An installer lays eight insulated wires, 0.9 to 1.6 mm thick, in this part, trims them and sets it on a jack's terminals, where two closing covers drive it the last 2.1 mm with 200 N in all. The datum is the rear end of two terminal rows, each 11.2 mm wide and 2.8 mm thick, centred 5 mm above and below the middle; their wire slots, 1.5 mm wide and 3.8 mm deep down to the thicker base that the rows stand on, lie at ±1.3 and ±3.8 mm and hold 0.4 mm blades that start 1.1 mm ahead of the datum and grip from 1.8 mm ahead. The covers press 4.2 to 6.2 mm either side, on edges 7.6 mm above and below and 2.4 mm behind the datum; a post of 1.1 x 2.7 mm projects 2.8 mm from the upper row, the cable's pairs arrive centrally from behind, the space is 11.5 mm wide, and 500,000 a year must meet V-0.

This piece holds live wires apart and is pushed hard at its edges, so it is tough V-0 polycarbonate, moulded with every feature along one pull.

A plate 2.4 mm thick takes the push. Its pressed edges are rounded to 1.5 mm so that the covers slide over them. The pairs enter through an 8 x 4.7 mm opening, parted by a 1.1 mm bar.

Brackets 1.1 mm thick straddle each row with 0.1 mm clearance and reach 3.7 mm forward. Each wire lies in two notches, where nibs 0.8 mm apart grip even 0.9 mm insulation.

Stuffers 1.2 mm wide enter the 1.5 mm slots on both sides of each blade, with a 0.7 mm gap for its 0.4 mm thickness. They end 2.1 mm ahead of the datum, so every wire's axis passes the start of the blade's grip. A slot for the post lets the cap go on one way only.

The model, in CadQuery:

```python
"""Wire cap, in its place on the jack.

The origin is the middle of the jack's face, 24 mm ahead of the datum; y runs rearward and z up.
"""

import cadquery as cq

DRAFT = 0.5
FIT = 0.1
BOARD_W = 11.2
IDC_X = (-3.8, -1.3, 1.3, 3.8)
ROW_Z = 5
IDC_PLACES = [(x, z) for z in (ROW_Z, -ROW_Z) for x in IDC_X]
ROW_T = 2.8
ROW_END_Y = 24
WIRE_W = 1.5
KEY = (1.1, 2.7)
CAP_H, CAP_T, CAP_R, CAP_HOLE = 15.2, 2.4, 1.5, (8, 4.7)
CAP_WALL = 1.1
CAP_FRONT_Y = 20.3
NOTCH_L, NIB_T, NIB_GAP, NIB_LEAD, STUFFER_W, BLADE_GAP = 1.6, 0.45, 0.8, 0.5, 1.2, 0.7


def across(y):
    """The plane across the jack at depth y. Sketches on it are in x and z; a negative amount extrudes rearward."""
    return cq.Workplane("XZ", origin=(0, y, 0))


def both_sides(half):
    """A symmetric outline from its right half."""
    return half + [(-x, y) for x, y in reversed(half)]


reach = ROW_T / 2 + FIT + CAP_WALL / 2
brackets = [(0, row + side) for row in (ROW_Z, -ROW_Z) for side in (reach, -reach)]

cap = (
    across(ROW_END_Y)
    .rect(BOARD_W, CAP_H)
    .extrude(-CAP_T)
    .edges("|X and >Y")
    .fillet(CAP_R)  # where the covers press
)
bar = across(ROW_END_Y).rect(CAP_WALL, CAP_H).extrude(-CAP_T)  # bar that parts the pairs
hole = across(ROW_END_Y).rect(*CAP_HOLE).extrude(-CAP_T).edges("|Y").fillet(CAP_WALL).cut(bar)
key = across(ROW_END_Y).center(0, ROW_Z).rect(KEY[0] + 2 * FIT, KEY[1] + FIT).extrude(-CAP_T)
cap = cap.cut(hole).cut(key)

# a bracket on each side of each row
cap = cap.union(
    across(ROW_END_Y)
    .pushPoints(brackets)
    .rect(BOARD_W, CAP_WALL)
    .extrude(ROW_END_Y - CAP_FRONT_Y, taper=DRAFT)
)

# stuffers, on both sides of each blade
stuffer_z = (reach + BLADE_GAP / 2) / 2
cap = cap.union(
    across(ROW_END_Y)
    .pushPoints([(x, z + side) for x, z in IDC_PLACES for side in (stuffer_z, -stuffer_z)])
    .rect(STUFFER_W, reach - BLADE_GAP / 2)
    .extrude(ROW_END_Y - CAP_FRONT_Y - NOTCH_L, taper=DRAFT)
)

# notches for the wires, each with a pair of nibs that grip the insulation
nibs = across(CAP_FRONT_Y).pushPoints(brackets).rect(BOARD_W, NIB_T).extrude(-NOTCH_L)
notches = (
    across(CAP_FRONT_Y)
    .pushPoints([(x, 0) for x in IDC_X])
    .rect(WIRE_W, CAP_H)
    .extrude(-NOTCH_L)
    .cut(nibs)
)
cap = cap.cut(notches)

gap = both_sides([(WIRE_W / 2 + FIT, 0), (NIB_GAP / 2, NIB_LEAD), (NIB_GAP / 2, NOTCH_L)])
for x in IDC_X:
    cap = cap.cut(
        cq.Workplane("XY", origin=(x, CAP_FRONT_Y, 0))
        .polyline(gap)
        .close()
        .extrude(CAP_H, both=True)
    )

result = cap
```
